- Spreads 0.8 bar of vacuum to sixteen holding pods along a machine table.
- Datum: its left end. It is welded to the rear face of a steel table beam, 200 mm high.
- A runway wall stands 120 mm behind that face. Valves 40 mm long and their hoses must fit between.
- Valves: G1/8 with 6 mm of thread and a 14 mm hexagon. Eight at 400 mm pitch from 400 mm, eight at 125 mm pitch from 3,400 mm, all facing the runway.
- One vacuum switch, G1/8, beyond the last valve.
- The supply comes from below near the left end, through a 25 mm neck.
- Ten a year.

One square tube serves as pipe, valve block and weldable bar. I take 40 x 40 x 6 mm, 4,360 mm long. It leaves 80 mm to the runway: 40 for a valve and 40 for its hose to turn up.

The wall is set by the thread. G1/8 fittings screw in 6 mm, so a 6 mm wall holds them without bosses; vacuum alone would need far less. With 8 mm corners the flat is 24 mm wide, enough for the 14 mm hexagon to seal on.

All seventeen ports lie in one face, so a single jig setting drills them, the switch's 25 mm from the right end. The 25 mm inlet is in the underside, 60 mm from the left end. Both ends stay open for welded caps.

CAD program (FreeCAD, mm):

```python
"""Vacuum rail. The origin is at mid-length on the tube's axis, so the left end is at x = -2180; the valves face -y and z is up."""

import FreeCAD as App
import Part
from FreeCAD import Vector

G_EIGHTH = 9.73  # ISO 228 G1/8
VACUUM_TUBE = (40, 40, 6, 8)
POD_X, SMALL_POD_X = [2600 + 400 * i for i in range(8)], [5600 + 125 * i for i in range(8)]
VACUUM_START, VACUUM_END = 2200, 6560
VACUUM_WAY = 25
VACUUM_TAIL_IN = 60
VACUUM_SWITCH_IN = 25

VACUUM_L = VACUUM_END - VACUUM_START
VACUUM_PORTS = [Vector(x - (VACUUM_START + VACUUM_END) / 2, -VACUUM_TUBE[0] / 2, 0) for x in POD_X + SMALL_POD_X]
VACUUM_INLET = Vector(VACUUM_TAIL_IN - VACUUM_L / 2, 0, -VACUUM_TUBE[1] / 2)
SWITCH_PORT = Vector(VACUUM_L / 2 - VACUUM_SWITCH_IN, -VACUUM_TUBE[0] / 2, 0)


def rounded_bar(width, height, radius, length):
    """A bar along x with its long edges rounded."""
    bar = Part.makeBox(length, width, height, Vector(-length / 2, -width / 2, -height / 2))
    return bar.makeFillet(radius, [e for e in bar.Edges if e.BoundBox.XLength > length / 2])


def hollow(tube, length):
    """A hollow section along x."""
    width, height, wall, radius = tube
    outside = rounded_bar(width, height, radius, length)
    inside = rounded_bar(width - 2 * wall, height - 2 * wall, radius - wall, length)
    return outside.cut(inside)


def drilled(shape, places, way, d, depth):
    return shape.cut([Part.makeCylinder(d / 2, depth, place, way) for place in places])


rail = hollow(VACUUM_TUBE, VACUUM_L)
rail = drilled(rail, VACUUM_PORTS + [SWITCH_PORT], Vector(0, 1, 0), G_EIGHTH, VACUUM_TUBE[2])
rail = drilled(rail, [VACUUM_INLET], Vector(0, 0, 1), VACUUM_WAY, VACUUM_TUBE[2])

result = rail
Part.show(result)
```
